The stern end of a thin cover on a boat model is held by a single M3 × 6 screw, which needs something to screw into. Below the cover lies a 2 mm aluminium hatch that rises aft at 3.5°. The cover's upright stern sheet is 1.2 mm thick, and its inner face stands 2 mm behind the hatch's aft edge. The screw comes in horizontally from astern on the centre line, 5.6 mm above the top of that edge, and the cover's roof is 7.2 mm above the screw's axis. A hand may pull the cover aft with 50 N. Outdoors and wet; two a year.

The screw needs thread depth, which the 2 mm hatch cannot give. A small upright block of 6 mm 5052 plate does: behind the 1.2 mm sheet, the M3 × 6 screw still has 4.8 mm of thread, 1.6 times its diameter.

The block is 16 mm wide. Its foot is 5.6 mm below the screw's axis, on the hatch, and its top 5 mm above, 2.2 mm short of the cover's roof. The upper corners are rounded to 3 mm. Its aft face bears on the stern sheet, so the screw clamps metal to metal and does not draw the sheet inwards. That makes it overhang the hatch by 2 mm and stand on the other 4 mm.

It is welded there. A 50 N pull at 5.6 mm puts about 7 MPa on the 16 × 4 mm foot. The thread is tapped after welding, in a jig, so that heat cannot shift it.

The part in build123d (millimetres):

```python
"""Hatch lug. Stands on the hatch, against the cover's stern sheet. The origin is at the mouth of its thread; y points up and z aft."""

from math import cos, radians, sin, tan
from build123d import *

GASKET_GAP = 2
DECK_BOTTOM = 250
KNUCKLE_Y = 550
SEAM_RISE = 3.5
STERN_SCREW_Z, HATCH_LUG = 272, (16, 5, 6)  # the lug's width, its height over the screw and its thickness
HEAD_Z = DECK_BOTTOM - GASKET_GAP  # top of the head plate, which carries the hatch on a gasket
HATCH_Y = (314.5, 480)
HATCH_T = 2
CUT = Mode.SUBTRACT


def rounded(points, radii):
    """The edges of a polyline whose inner corners have these radii."""
    points, edges = [Vector(*p) for p in points], []
    start = points[0]
    for before, corner, after, radius in zip(points, points[1:], points[2:], radii):
        back, on = (before - corner).normalized(), (after - corner).normalized()
        if back.dot(on) < -0.999999:
            continue
        half = radians(back.get_angle(on)) / 2
        first, last = (corner + way * (radius / tan(half)) for way in (back, on))
        if (first - start).length > 1e-6:
            edges.append(Edge.make_line(start, first))
        if radius:
            middle = corner + (back + on).normalized() * (radius / sin(half) - radius)
            edges.append(Edge.make_three_point_arc(first, middle, last))
        start = last
    return edges + [Edge.make_line(start, points[-1])]


def outline(points, radii=()):
    """A face within the points; radii round the corners from the second point on."""
    face = Face(Wire(rounded([*points, points[0]], [*radii, *[0] * len(points)])))
    return face if face.normal_at().Z > 0 else -face


def aft_seam():
    """The sloping top of the head plate, with its origin where the slope begins."""
    return Plane((0, KNUCKLE_Y, HEAD_Z), (1, 0, 0), (0, sin(radians(SEAM_RISE)), cos(radians(SEAM_RISE))))


def hatch_plane():
    """The sloping top of the head plate, with y counted as on the level."""
    return Plane(aft_seam().location * Pos(0, -KNUCKLE_Y, 0))


width, top, thick = HATCH_LUG
foot = (hatch_plane().location * Pos(0, HATCH_Y[0], GASKET_GAP + HATCH_T)).position.Z - STERN_SCREW_Z
with BuildPart() as lug:
    with BuildSketch():
        add(outline([(-width / 2, foot), (width / 2, foot), (width / 2, top), (-width / 2, top)], [0, 3, 3]))
        Circle(3 / 2, mode=CUT)  # M3
    extrude(amount=-thick)

result = lug.part
```
